Inside a robot's balancing cylinder, a long compression spring would buckle if left alone. I need something that keeps it straight from within and travels with the piston.

All lengths run from the piston's face. The piston has a hub 40 mm across and 30 mm long, and a 25 mm rod, finished to 24.96 mm, goes on from it. The spring has an inside diameter of 63 mm and an outside of 82 mm. It works between about 480 and 290 mm of length and pushes with 3.5 kN at most. A second spring, 86 mm inside, surrounds it and sits directly on the piston. At full stroke a fixed rod guide comes within 269 mm of the piston's face.

The cylinder is closed and greased, 0 to 45 °C. Each robot has two, so 600 a year.

The spring rubs here on every stroke, so I want a plastic that runs well on steel: acetal, turned from rod.

The body is 60 mm across, which leaves 1.5 mm to the spring all round. It is 240 mm long. At full stroke that stops 29 mm short of the rod guide, and it supports most of the compressed spring.

A flange, 82 mm across and 4 mm thick, lies on the piston under the spring's end. The spring itself therefore holds the guide in place, with no fastener. Its 3.5 kN spreads over 2,160 mm², or 1.6 MPa. The flange still passes inside the outer spring.

The bore is stepped: 40.2 mm for 31 mm over the hub, then 25 mm along the rod, so the guide is centred on both. The 25 mm is bored to H11, never under size, because the rod is only 0.04 mm smaller. The free end tapers to 52 mm, so that the coils slide over it without catching.

The model, in FreeCAD:

```python
"""Spring guide."""

import FreeCAD as App
import Part
from FreeCAD import Vector

ROD_D = 25
GUIDE_FLANGE = 4
LEAD_IN = 0.8


def spin(profile):
    """Revolves a profile of (radius, height) about z."""
    points = [Vector(r, 0, z) for r, z in profile]
    face = Part.Face(Part.makePolygon(points + points[:1]))
    return face.revolve(Vector(0, 0, 0), Vector(0, 0, 1), 360)


# keeps the inner spring straight
outside = [
    (82 / 2 - LEAD_IN, 0),
    (82 / 2, LEAD_IN),
    (82 / 2, GUIDE_FLANGE - LEAD_IN),
    (82 / 2 - LEAD_IN, GUIDE_FLANGE),
    (60 / 2, GUIDE_FLANGE),
    (60 / 2, 222),
    (52 / 2, 237),
    (52 / 2, 240 - LEAD_IN),
    (52 / 2 - LEAD_IN, 240),
]
inside = [
    (40.2 / 2 + LEAD_IN, 0),
    (40.2 / 2, LEAD_IN),
    (40.2 / 2, 31),
    (ROD_D / 2, 31),
    (ROD_D / 2, 240 - LEAD_IN),
    (ROD_D / 2 + LEAD_IN, 240),
]

result = spin(outside + inside[::-1])
Part.show(result)
```
